The upright at each rear corner of a robot's plywood cabinet. It joins the cross rails and backs the panels. Heights are from its foot on the deck.

- The top plate lies at 878 mm.
- Cross rails, 30 × 30 mm, lie flush with the back, undersides at 0, 176, 529 and 848 mm.
- The shelf's corner cut-out leaves 56.5 mm fore and aft by 31.5 mm across.
- Back and side panels are glued to the two outer faces.
- Skirt screws, 3.5 mm, enter at 56 and 146 mm: mid-width in the back, and 30 mm from the back in the outer side.
- Door hinge screws, 3 mm, enter the left post's back at 286, 316, 666 and 696 mm, 1 mm inboard of mid-width.
- Load: a quarter of 35 kg, and a share of 100 N leaning on the top.
- Two a year, one for each corner.

Planed pine, 55 × 30 mm, takes glue and wood screws and needs only sawing and routing. The rails must lie flush with the back, so each gets a housing 30 mm deep and 30.2 mm high. That leaves 25 mm of post behind it.

If the panels gave no help at all, a quarter of the 100 N lean would bend the foot with 25 × 878 = 22 N m. On the 30 × 25 mm section that is about 7 MPa, well within pine. Glued panels make it far stiffer.

I want one piece for both corners. The housings run right across, and the skirt's side holes are drilled right through, so either side can face out. Both posts get the hinge holes, though only the left one uses them. All screw holes are pilots, 2.5 mm for the skirts and 2 mm for the hinges, against splitting.

CAD program (CadQuery, mm):

```python
"""Rear post, lying down: x runs up from its foot on the deck, and its back is on z = 0. On the left post +y is outboard."""

import cadquery as cq

LENGTH, WIDTH, HEIGHT = 640, 580, 1040
PLY = 6
WAIST = 320
IN_X, IN_Y = LENGTH / 2 - PLY, WIDTH / 2 - PLY
RIM_T = 15
LID_T = PLY
SLOT_H = 155
SLOT_Z = 817.5
BLOCK_T, BLOCK_EDGE = 25, 18
PANEL_TOP = HEIGHT - RIM_T
DECK_Z = 111
DECK_T = 18
SHELF_T = 12
DECK_TOP, SHELF_TOP = DECK_Z + DECK_T, 700
SHELF_Z, TOP_Z = SHELF_TOP - SHELF_T, PANEL_TOP - LID_T - SHELF_T
RAIL, POST_D, WOOD_FIT = 30, 55, 0.2
RAIL_ZS = (DECK_TOP, WAIST - RAIL / 2, SHELF_Z - RAIL, TOP_Z - RAIL)
SIDES = (-1, 1)
SKIRT_SCREW_ZS = (185, 275)
SKIRT_SCREW_X = IN_X - 30
DOOR_W = 500
DOOR_Z = 620
HINGE_ZS = (-190, 190)
HINGE_Y = DOOR_W / 2 + 1
HINGE_HOLE = 17
HINGE_PITCH = 30
PILOT = {3: 2, 3.5: 2.5, 4: 2.8}

HINGE_SCREW_ZS = [z + s * HINGE_PITCH / 2 for z in HINGE_ZS for s in SIDES]


def post_housings(front):
    """From, to and depth of each housing, along the post from the deck."""
    rails = [(z - DECK_TOP, z - DECK_TOP + RAIL + WOOD_FIT, RAIL) for z in RAIL_ZS]
    half = SLOT_H / 2 + BLOCK_EDGE
    return rails + [(SLOT_Z - DECK_TOP - half, SLOT_Z - DECK_TOP + half + WOOD_FIT, BLOCK_T)] * front


front = False

post = cq.Workplane("XY", origin=(0, 0, -POST_D)).box(
    TOP_Z - DECK_TOP, RAIL, POST_D, centered=(False, True, False)
)
for start, end, depth in post_housings(front):
    post = post.cut(
        cq.Workplane("XY", origin=(start, 0, -depth)).box(
            end - start, 2 * RAIL, depth, centered=(False, True, False)
        )
    )

skirt_xs = [z - DECK_TOP for z in SKIRT_SCREW_ZS]
post = (
    post.copyWorkplane(cq.Workplane("XY"))
    .pushPoints([(x, 0) for x in skirt_xs])
    .circle(PILOT[3.5] / 2)
    .cutBlind(-16)
    .copyWorkplane(cq.Workplane("XZ", origin=(0, RAIL / 2, SKIRT_SCREW_X - IN_X)))
    .pushPoints([(x, 0) for x in skirt_xs])
    .circle(PILOT[3.5] / 2)
    .cutBlind(RAIL)
)
if not front:
    off = IN_Y - RAIL / 2 - HINGE_Y - HINGE_HOLE
    post = (
        post.copyWorkplane(cq.Workplane("XY"))
        .pushPoints([(DOOR_Z - DECK_TOP + z, -off) for z in HINGE_SCREW_ZS])
        .circle(PILOT[3] / 2)
        .cutBlind(-18)
    )

result = post
```
